A long, thin compression spring works inside a narrow plastic housing and would bow sideways if left alone. Design the piece that keeps it straight. Distances are measured down from the spring's upper end.

- Spring: 0.8 mm wire, 6 mm outside, 96 mm long when free. In use it is 71 to 42 mm long and pushes with up to 38 N.
- Above the spring the housing has a cup, 6.6 mm wide, with 1.03 mm of height for this piece.
- Below, the spring stands on a moving foot, 4 mm thick, with a 3.2 mm hole on the spring's axis. When the mechanism is let go, the foot can drop another 3 mm for a moment and must not lose its guidance.
- The housing is clear down to 80 mm.
- The spring is squeezed in a simple fixture until the foot can be threaded on.
- 200,000 a year, two in each product.

Free, the spring is 18 times as long as its mean diameter, so it needs support from inside over its whole length. A plain headed rod does that. PA6-GF30 keeps so slender a moulding stiff, and the mould parts along its length.

The shank is 3 mm across, which leaves 0.7 mm to the coils all round and 0.2 mm in the foot's hole. The head is 6 mm across, like the spring, and 1 mm thick. The spring itself presses it into the cup, so no fastening is needed and the shank carries none of the 38 N.

The length follows from the foot's lowest place. Dropped by 3 mm, the foot spans 74 to 78 mm. The rod is 78 mm long below its head and keeps its full thickness to 76 mm, so 2 mm of the hole are still guided. The last 2 mm taper to 1.4 mm, which helps the tip into the hole while the spring is held squeezed.

The model, in CadQuery:

```python
"""Guide rod."""

import cadquery as cq

ARM_SPRING = {"wire": 0.8, "outer": 6, "active_coils": 42, "free_length": 96}  # 17.7 to 38.2 N
GUIDE_ROD_D, GUIDE_ROD_L, GUIDE_ROD_HEAD = 3, 78, 1


def make_guide_rod():
    """It keeps the spring straight, which presses its head into the housing's cup; its tip runs through the moving foot."""
    r, head = GUIDE_ROD_D / 2, ARM_SPRING["outer"] / 2
    return (
        cq.Workplane("XZ")
        .moveTo(0, GUIDE_ROD_HEAD)
        .lineTo(head - 0.3, GUIDE_ROD_HEAD)
        .tangentArcPoint((head, GUIDE_ROD_HEAD - 0.3), relative=False)
        .lineTo(head, 0)
        .lineTo(r + 0.4, 0)
        .tangentArcPoint((r, -0.4), relative=False)
        .lineTo(r, 2 - GUIDE_ROD_L)
        .lineTo(r - 0.8, -GUIDE_ROD_L)
        .lineTo(0, -GUIDE_ROD_L)
        .close()
        .revolve(360, (0, 0, 0), (0, 1, 0))
    )


result = make_guide_rod()
```
